- Keeps air in and dirt out where the rod leaves an air cylinder.
- Datum: floor of the seat in the cap, on the rod's axis; air comes from below through a 16.6 mm hole, the open side is above.
- Seat: 24 mm in diameter, 7 mm deep. A groove of 25.8 mm diameter runs from 4 to 5.5 mm above the floor. No other piece holds the seal in.
- Rod: ground stainless steel, 15.97 mm, moving 10 mm at up to 500 mm/s.
- Pressure: 10 bar, which pushes the seal outward with 251 N; peaks of 15 bar, 377 N.
- Entry: 30° ramps lead into the seat and out of the groove.
- -20 to 80 °C, greased once for 5 million strokes.
- 5,000 a year.

One moulded ring has to seal, wipe and hold itself in place. TPU resists wear, and at 94 Shore A it is stiff enough for its own bead to take the 251 N. Holding at 15 bar and 80 °C is to be tested.

The lower side is a U-cup that opens toward the air, so pressure spreads its two lips. One presses on the rod and one on the seat; both stand about 0.35 mm into their partner when free, so they also seal at low pressure. At the top a wiper lip stands about 0.2 mm into the rod and keeps dirt out.

The bead is 25.6 mm in diameter, 0.2 mm less than its groove, and its flat upper face bears against the groove's edge. Its lower side slopes, for snapping in. The ring is 6.8 mm high and stays just inside the seat. The mould parts at the bead and between the inner lips, so no flash lies on a sealing edge.

The part in CadQuery (millimetres):

```python
"""Rod seal. U-cup that opens down toward the air, with a wiper lip above and a bead that snaps into the cap. It stands on z = 0."""

import cadquery as cq

LIP_PRESS, WIPER_PRESS = 0.35, 0.2  # a free lip stands this far into what it seals on, and bends back when fitted
ROD_SEAL_D, ROD_SEAL_SEAT, ROD_SEAL_H = 24, 7, 6.8
SNAP_AT = 1.5
SNAP_W = 1.5
BEAD_D, BEAD_TOP = 25.6, ROD_SEAL_SEAT - SNAP_AT
ROD_D = 16

rod, seat, bead, top = ROD_D / 2, ROD_SEAL_D / 2, BEAD_D / 2, ROD_SEAL_H
lip, land, cup, heel = 1.1, 0.4, 2.6, 0.1
seal = (
    cq.Workplane("XZ")
    .polyline([
        (seat - lip, 0), (seat + LIP_PRESS, 0), (seat + LIP_PRESS, land), (seat, cup),  # static lip
        (bead, BEAD_TOP - SNAP_W + heel), (bead, BEAD_TOP), (seat, BEAD_TOP), (seat - heel, top),  # bead
        (rod + 2 * lip, top), (rod + lip + land, top - lip), (rod + lip, top - lip), (rod + 2 * land, top),
        (rod - WIPER_PRESS, top), (rod - WIPER_PRESS, top - land), (rod + heel, top - cup),  # wiper
        (rod + heel, cup + land), (rod - LIP_PRESS, 2 * land), (rod - LIP_PRESS, land), (rod + lip - heel, land),  # sealing lip
        (rod + lip + land, cup), (seat - lip - land, cup),
    ])
    .close()
    .revolve(360, (0, 0, 0), (0, 1, 0))
)

result = seal
```
